This is the fixed half of a latch that holds an incubator's inner door shut. The moving half is a 2 mm bar that slides 14 mm up and down on the outside of the door's left side wall. Two hooks on it, 89 mm above and below mid-door, need something to catch.

Depths are in front of the cabinet's face, and widths outward from that side wall.

- With the bar down, the hooks bear at 7 mm depth, and their notches are free from there to 12.5 mm. With the bar up, each notch opens to the rear by a mouth 5 mm high.
- Rivet heads on the bar stand out to 4.1 mm.
- Two M4 screws come through the cabinet's face at 16 mm width, 45 mm above and below mid-door.
- The closed outer door leaves 27.8 mm of width and 40.8 mm of depth.

Where the door hangs sideways varies, so the part must be adjustable. Lifting the bar takes an estimated 20 N, shared by both hooks. Sterilising runs at 130 °C. 800 a year.

Both hooks should find their catches at the same depth, so one piece carries the two. It is 2 mm 304, laser cut, bent twice and tumbled.

A plate 180 mm high and 18 mm wide lies on the cabinet's face. Its ends fold forward into 12 mm legs, and each leg has a tongue that reaches towards the door. The tongues are part of the flat blank, so they need no weld.

- **Tongues:** they span 7 to 12 mm depth and end 0.4 mm from the side wall, so they catch 1.6 mm of the bar's 2 mm. At 2 mm thick they pass the 5 mm mouths easily.
- **Body:** it stays 5 mm from the wall, 3 mm clear of the bar and 0.9 mm clear of the rivet heads.
- **Slots:** 7.5 x 4.5 mm, lying sideways, let the strike follow the door by about 1.5 mm either way.
- **Strength:** the shut door pulls the plate's ends forward, beyond the screws; this has to be tested.

The model, in CadQuery:

```python
"""Latch strike."""

import cadquery as cq

CLEAR = 4.5
STRIKE_X = 284
STRIKE_Z = 45
INNER_W = 548
INNER_X = 6
INNER_LEFT = INNER_X - INNER_W / 2
LATCH_HOOK = 89

end = LATCH_HOOK + 1
t = 2

# Sheet bent square at both ends
inside = (
    cq.Workplane("XY", origin=(-14, -12, 0))
    .box(18, 12 - t, 2 * (end - t), centered=(True, False, True))
    .edges("|X and >Y")
    .fillet(t)
)
strike = (
    cq.Workplane("XY", origin=(-14, -12, 0))
    .box(18, 12, 2 * end, centered=(True, False, True))
    .edges("|X and >Y")
    .fillet(2 * t)
    .cut(inside)
)

tabs = (
    cq.Workplane("XZ", origin=(-2.7, -7, 0))
    .rarray(1, 2 * end - t, 1, 2)
    .rect(4.6, t)
    .extrude(5)
)

slots = (
    cq.Workplane("XZ")
    .pushPoints([(-STRIKE_X - INNER_LEFT, z) for z in (-STRIKE_Z, STRIKE_Z)])
    .slot2D(CLEAR + 3, CLEAR)  # set it to the latch
    .extrude(4, both=True)
)

result = strike.union(tabs).cut(slots)
```
